Part: the sliding rod that closes one finger of a prosthetic hand, 104 a year. Datum is its upper pin; the rod points down.

- Upper pin: 2.5 mm, carries a link 1.5 mm thick with an eye of 2.5 mm radius.
- Lower pin: 2.5 mm, 37 mm below and square to the upper one, carries a rocker 2 mm thick, and 5.6 mm high at the pin, that tilts 33 degrees each way.
- Both pins are m6 dowels, pressed into the rod.
- Between them the rod slides 14 mm in a bronze bush, 5 mm bore and 14.1 mm long. It is put in from above, lower end first.
- A return spring, 7.6 mm outside and 6.6 mm inside, surrounds the bush's top and pushes the rod up.
- Travel must end on the bush's top, when the upper pin is 4.8 mm above it.

The pull reaches 200 N. The tilted rocker also pushes the lower pin sideways with 75 N when that pin is 18 mm below the bush. Keep it light. Sweat is possible.

Everything below the stop has to pass a 5 mm bore, so the shank is 4.95 mm and its end is chamfered. I turn the rod in one piece from 7075-T6, mill both forks, cross-ream it in a jig and hard anodise it for sliding in bronze. The coat is 0.025 mm thick and half of it grows outward, so I turn the shank to 4.925 mm, which the coat brings to 4.95 mm, and plug the reamed pin holes in the bath, or they would close by 0.025 mm.

At the top, a 5.6 mm head has a 1.7 mm slot for the link. Under it comes a 7.6 mm collar for the spring, then a 6.2 mm step that fits inside the coils. The step's underside, 4.8 mm below the pin, lands on the bush.

The lower fork is 2.2 mm wide and runs 5.5 mm above its pin, which gives the rocker room to tilt.

For the pull, the weakest section is beside the lower pin's hole, about 2.4 mm² in both prongs: 200 / 2.4 = 83 MPa. At the bush, 75 N × 18 mm bends the shank to about 110 MPa.

CAD program (FreeCAD, mm):

```python
"""Finger rod."""

import FreeCAD as App
import Part
from FreeCAD import Vector

DRIVE_PIN = 2.5
PLAY = 0.05
TIGHT = 0.02
DRIVE_SEAT = DRIVE_PIN - TIGHT
LINK_T = 1.5
LEVER_T = 2
ROD_LENGTH, ROD_D, HEAD_D, HEAD_OVER = 37, 5, 5.6, 2.4
ROD_COLLAR, ROD_STOP = (7.6, 3, 3.8), (6.2, 4.8)  # under a rod's pin: the spring's collar, and the step that lands on the guide bush when the finger is shut


def block(x0, x1, y0, y1, z0, z1):
    return Part.makeBox(x1 - x0, y1 - y0, z1 - z0, Vector(x0, y0, z0))


def rod(d, start, way, length):
    return Part.makeCylinder(d / 2, length, Vector(*start), Vector(*way))


def cross_hole(d, at, reach=12):
    return rod(d, (-reach, *at), (1, 0, 0), 2 * reach)


def revolved(profile):
    """A round piece from its half section (radius, z)."""
    points = [Vector(r, 0, z) for r, z in profile]
    face = Part.Face(Part.makePolygon(points + points[:1]))
    return face.revolve(Vector(0, 0, 0), Vector(0, 0, 1), 360)


HEAD_SLOT, HEAD_SLOT_DEPTH, ROD_FORK, ROD_FORK_DEPTH, ROD_UNDER = LINK_T + 0.2, 2.8, LEVER_T + 0.2, 5.5, 3


def rod_profile():
    """From the forked end, whose chamfer leads it through the guide bush, up to the head, whose pin is at z = 0."""
    end, r, (collar, over, under), (step, stop) = -ROD_LENGTH - ROD_UNDER, (ROD_D - PLAY) / 2, ROD_COLLAR, ROD_STOP
    return [(0, end), (r - 1, end), (r, end + 1), (r, -stop), (step / 2, -stop), (step / 2, -under), (collar / 2, -under), (collar / 2, -over), (HEAD_D / 2, -over),
            (HEAD_D / 2, HEAD_OVER), (0, HEAD_OVER)]


part = revolved(rod_profile())
part = part.cut(block(-HEAD_SLOT / 2, HEAD_SLOT / 2, -5, 5, -HEAD_SLOT_DEPTH, 5))
part = part.cut(cross_hole(DRIVE_SEAT, (0, 0)))
part = part.cut(block(-5, 5, -ROD_FORK / 2, ROD_FORK / 2, -ROD_LENGTH - 5, ROD_FORK_DEPTH - ROD_LENGTH))
part = part.cut(rod(DRIVE_SEAT, (0, -5, -ROD_LENGTH), (0, 1, 0), 10))

result = part.removeSplitter()
Part.show(result)
```
